At the top of our fridge door a fixed steel pin, 14.95 in diameter, reaches down into a square steel tube. I need the bearing that fits between them, 2,000 a year.

The tube measures 27 x 27 inside, with inner corners of radius 1.5, and is welded under the door's top edge. The sheet there has a matching 27 mm square opening. The pin stands on the tube's axis and ends 12 below the door's top edge. The bracket that carries it passes 4 above that edge, and the tube is empty for 200 below.

The door turns 120 degrees and pulls on the pin sideways with 44 N; its weight rests on the lower hinge. Nobody will grease this joint. Some customers turn the door over to hang it on the other side. The bearing then moves to an identical tube at the other end, so it has to go in and come out without special tools.

Acetal slides on steel without grease, and the load is light: 44 N over a bearing area of 15 x 14 is 0.2 MPa. One moulding can therefore be both the bearing and the plug that fills the tube.

The plug is 26.8 square at the top, which leaves 0.1 a side in the tube, and tapers by 0.6 degrees, so it pushes in by hand. A flange, 30 square and 2 thick, rests on the door's edge and stops it from falling through. It stays 2 below the bracket.

A solid plug would be about 6 thick beside the bore and more at the corners, and would sink as it cooled. Instead, a ring about 2.6 thick surrounds the bore, and eight ribs, 2.4 thick, carry the load to the tube's walls and corners.

The bore runs right through, 16 long. For the mould's core it opens from 15.1 at the bottom to 15.4 at the top, so the pin has the least play near its end.

The model, in CadQuery:

```python
"""Door bush."""

import math

import cadquery as cq

SLIP_D = 15.2
PIN_L = 16
TUBE = 30
TUBE_WALL = 1.5

across = TUBE - 2 * TUBE_WALL - 0.2
depth = PIN_L - 2

cap = cq.Workplane("XY").rect(TUBE, TUBE).extrude(2).edges("|Z").fillet(3)

# Ribbed plug, narrowing by 0.6 degrees towards its free end
outline = cq.Sketch().rect(across, across).vertices().fillet(2).reset()
ribs = cq.Sketch().circle(SLIP_D / 2 + 2.6)
for angle in range(0, 180, 45):
    ribs = ribs.rect(2 * TUBE, 2.4, angle=angle)
ribs = ribs.face(outline, mode="i").clean()

root = ribs.faces().val().outerWire()
tip = root.offset2D(-depth * math.tan(math.radians(0.6)), "intersection")[0]
tip = tip.moved(cq.Location((0, 0, -depth)))
plug = cq.Workplane(obj=cq.Solid.makeLoft([root, tip]))

bore = cq.Workplane(
    obj=cq.Solid.makeCone(
        SLIP_D / 2 - 0.05, SLIP_D / 2 + 0.1, PIN_L, pnt=cq.Vector(0, 0, -depth)
    )
)

result = cap.union(plug).cut(bore)
```
